This closes the top of a glass drying tube filled with silica gel, slowing the damp air of the room without shutting in the gas that a titration cell gives off, up to 3.2 ml a minute. The tube's ground socket is 10 mm across at the mouth and tapers 1:10 over 13 mm, with a lip 14.4 mm across. Fingers draw the stopper out with 3 to 8 N whenever the gel is changed. Methanol vapour is about, and 3,000 are needed a year.

The socket is ground glass, so the stopper is glass too: borosilicate, with a blown knob on a hollow cone, annealed and then ground to the taper.

The vent is the one size that matters to the gel. A hole 1.2 mm across at the knob's tip has an area of 1.13 mm². At 3.2 ml a minute, or 53 mm³/s, the gas leaves at about 47 mm/s, with no pressure worth counting, while little room air finds its way back in. The whole stopper is hollow, so gas runs straight from the tube to that hole.

For the fingers there is a knob 10.2 mm across over a 6.6 mm waist, which gives them an edge to pull on. Its top is 16 mm above the tube. The cone is ground to 0.5 mm above the mouth, so that it seats on its taper and not on the lip. The knob's wall is 1.2 mm.

CAD program (CadQuery, mm):

```python
"""Tube stopper."""

import cadquery as cq

NS10 = (10, 19)
NS10_SHORT = (10, 13)


def rounded(points):
    """A face through (u, v) or (u, v, corner radius) points."""
    corners = [p[:2] for p in points]
    face = cq.Sketch().polygon(corners + corners[:1])
    for u, v, radius in (p for p in points if len(p) == 3):
        face = face.reset().vertices(cq.selectors.NearestToPointSelector((u, v, 0))).fillet(radius)
    return face.reset()


def turned(profile):
    """The solid between a profile of (r, z) points and the z axis."""
    ends = [[(0, p[1])] if p[0] else [] for p in (profile[0], profile[-1])]
    face = rounded(ends[0] + profile + ends[1])
    return cq.Workplane("XZ").placeSketch(face).revolve(360, (0, 0, 0), (0, 1, 0))


def taper(joint, z):
    """Radius of a ground joint at z above its mouth."""
    return (joint[0] + z / 10) / 2


length = NS10_SHORT[1]
outer = [(taper(NS10, -length), -length), (taper(NS10, 0.5), 0.5), (3.3, 1.5), (3.3, 3.2), (5.1, 7, 7), (5.1, 16, 4.6), (0, 16)]
inner = [(3, -length - 1), (3.5, -0.8), (2, 0.8), (2, 3.5), (3.9, 7.3, 5.8), (3.9, 14.8, 3.2), (0.6, 14.8), (0.6, 17)]  # the tip is the vent

result = turned(outer).cut(turned(inner))
```
